Front cover of a sealed camera housing, holding all its optics. Sizes from the centre (x, z).

Housing: 400 × 260, upper corners cut 52 at 45°, lower 66 of the sides leaning in 13°. Twelve M4 screws: (±60, ±119), (±150, −119), (±164, 98.4), (±189, 0), (±183.2, −88). Hanging pins, 5 mm: (±105, 119).

Camera windows at (±50, 0): 38 clear, sealed outside by 44 × 2 O-rings, four M3 on a 59 circle.

Lamps at (0, ±72), (±132, ±46): 54.6 spigots from inside, three M3 on a 63 circle, one on the side of the lamp's plug and the others 130° to either side of it (seen from outside, the plugs point right on the middle lamps, up on the upper side lamps and down on the lower ones); outside, covers on 72 × 2 O-rings, four M3 threads on a 64 square.

Camera bar behind: M5 at x 0, ±86 and 4 mm dowels at x ±76, all at z −18.5; 27 N at 5 g. Its position must repeat.

Rain, dust. 100 a year.

O-rings want smooth grooves and the camera bar wants true dowel holes, so this is 5 mm 6061, which mills cleanly. The laser cuts the outline, the ports and the M4 and M5 holes. Grooves, dowel holes and the holes for M3 screws and their nuts then follow in one set-up on the mill, so they are true to each other.

The grooves are 2.9 mm wide, 1.3 deep at the windows and 1.4 at the lamps. The 2 mm cord stands proud to be squeezed, and at least 3.6 mm of plate remains beneath.

The lamps' inner screws are countersunk so that the covers lie flat over them. Their heads end at 69.7 mm across, inside the groove, which starts at 71.1; water that passes the cover screws meets the ring first. The cover screws get 4.2 mm holes for blind clinch nuts. Holes for the hanging pins are 5.5 mm, so the plate slides on easily. It is anodised.

The part in CadQuery (millimetres):

```python
"""Front plate, laid flat and seen from outside: y is the brief's z, and z runs outward from the inner face."""

import cadquery as cq
from math import cos, radians, sin, sqrt, tan

CLEAR = {2.5: 2.7, 3: 3.4, 4: 4.5, 5: 5.5, 6: 6.6, 8: 9, 12: 13}  # clearance holes
BLIND_NUT = {3: ((4.2, 1.4), (6.35, 2.2), (3.9, 9.6)), 4: ((6.35, 1.4), (7.95, 3), (5.2, 9.8))}  # blind clinch nuts: shank, flange and barrel, each across and long
SUNK_HEAD_D = 6.72  # ISO 10642 M3
DOWEL_D = 4
LENGTH = 400
HEIGHT = 260
SLOPE_LEG = 52  # upper corners, at 45 degrees
LEAN_H, LEAN = 66, 13  # lower corners: height and angle
REAR_R = 14
PLATE_INSET = 1
FRONT_T = 5
SCREW_INSET = 11
SLOPE_SCREW_X, LEAN_SCREW_Z = 164, -88
FRONT_SCREW_X, FRONT_CORNER_X = 60, 150
GUIDE_X = 105
GUIDE_D = 5
END_X, TOP_Z = LENGTH / 2, HEIGHT / 2
KINK_Z, SHOULDER_Z = LEAN_H - TOP_Z, TOP_Z - SLOPE_LEG
HEEL_X = END_X - LEAN_H * tan(radians(LEAN))
BASELINE = 100
CAMERA = 29
PORT_D = 38
ORING_BORE, ORING_CORD, GROOVE_W, GROOVE_DEPTH = 44, 2, 2.9, 1.3
RETAINER_PCD = 59
BAR_T = 10
BAR_SEAT = 1
BAR_SCREWS_X = (-86, 0, 86)
BAR_DOWELS_X = (-76, 76)
LAMPS = [(-132, 46, 90), (0, 72, 180), (132, 46, 90), (-132, -46, 270), (0, -72, 180), (132, -46, 270)]  # x, z, the way its plug points, seen from inside the housing
LAMP_PORT_D = 55
LAMP_PCD, LAMP_ANGLES = 63, (0, 130, 230)  # its own screws lie under the cover, and fit one way only
COVER_PITCH = 64
LAMP_RING_BORE, LAMP_GROOVE_DEPTH = 72, 1.4  # the cover's screws stand outside the O-ring, in blind nuts
BAR_TOP_Z = BAR_SEAT - CAMERA / 2
BAR_MID_Z = BAR_TOP_Z - BAR_T / 2
CAMERAS_X = (-BASELINE / 2, BASELINE / 2)


def corners(width, height):
    return [(i * width / 2, k * height / 2) for k in (-1, 1) for i in (-1, 1)]


def ring_of(diameter, count=4, start=45):
    return [(diameter / 2 * cos(radians(start + 360 * k / count)), diameter / 2 * sin(radians(start + 360 * k / count))) for k in range(count)]


def lamp_screws(turn=0):
    return [ring_of(LAMP_PCD, 1, turn + angle)[0] for angle in LAMP_ANGLES]


def mirrored(points):
    return [*points, *((-x, z) for x, z in reversed(points))]


OUTLINE = mirrored([(HEEL_X, -TOP_Z), (END_X, KINK_Z), (END_X, SHOULDER_Z), (END_X - SLOPE_LEG, TOP_Z)])
EDGE_SCREWS = mirrored([(SLOPE_SCREW_X, END_X + SHOULDER_Z - SCREW_INSET * sqrt(2) - SLOPE_SCREW_X),
                        (END_X - (KINK_Z - LEAN_SCREW_Z) * tan(radians(LEAN)) - SCREW_INSET / cos(radians(LEAN)), LEAN_SCREW_Z)])
FRONT_SCREWS = [*EDGE_SCREWS, *corners(2 * FRONT_SCREW_X, HEIGHT - 2 * SCREW_INSET), *mirrored([(END_X - SCREW_INSET, 0), (FRONT_CORNER_X, SCREW_INSET - TOP_Z)])]
GUIDE_PINS = mirrored([(GUIDE_X, TOP_Z - SCREW_INSET)])
RETAINER_SCREWS, COVER_SCREWS = ring_of(RETAINER_PCD, start=0), corners(COVER_PITCH, COVER_PITCH)
COVER_HOLES = [(x + u, z + v) for x, z, _ in LAMPS for u, v in COVER_SCREWS]
REFLECTOR_HOLES = [(u - x, z + v) for x, z, turn in LAMPS for u, v in lamp_screws(180 - turn)]  # seen from outside the housing


ports, lamps = [(x, 0) for x in CAMERAS_X], [(x, z) for x, z, _ in LAMPS]
plate = (
    cq.Workplane("XY")
    .polyline(OUTLINE)
    .close()
    .offset2D(-PLATE_INSET, "intersection")
    .extrude(FRONT_T)
    .edges("|Z")
    .fillet(REAR_R)
)
plate = (
    plate.faces(">Z")
    .workplane(origin=(0, 0, FRONT_T))
    .pushPoints(FRONT_SCREWS)
    .hole(CLEAR[4])
    .pushPoints(ports)
    .hole(PORT_D)
    .pushPoints([(x + u, z + v) for x, z in ports for u, v in RETAINER_SCREWS])
    .hole(CLEAR[3])
    .pushPoints(lamps)
    .hole(LAMP_PORT_D)
    .pushPoints(COVER_HOLES)
    .hole(BLIND_NUT[3][0][0])
    .pushPoints(REFLECTOR_HOLES)
    .cskHole(CLEAR[3], SUNK_HEAD_D, 90)
    .pushPoints(GUIDE_PINS)
    .hole(CLEAR[GUIDE_D])
    .pushPoints([(x, BAR_MID_Z) for x in BAR_SCREWS_X])
    .hole(CLEAR[5])
    .pushPoints([(x, BAR_MID_Z) for x in BAR_DOWELS_X])
    .hole(DOWEL_D)
)
for centres, bore, depth in ((ports, ORING_BORE, GROOVE_DEPTH), (lamps, LAMP_RING_BORE, LAMP_GROOVE_DEPTH)):
    grooves = (  # O-ring grooves
        cq.Workplane("XY", origin=(0, 0, FRONT_T))
        .pushPoints(centres)
        .circle((bore + ORING_CORD + GROOVE_W) / 2)
        .circle((bore + ORING_CORD - GROOVE_W) / 2)
        .extrude(-depth)
    )
    plate = plate.cut(grooves)

result = plate
```
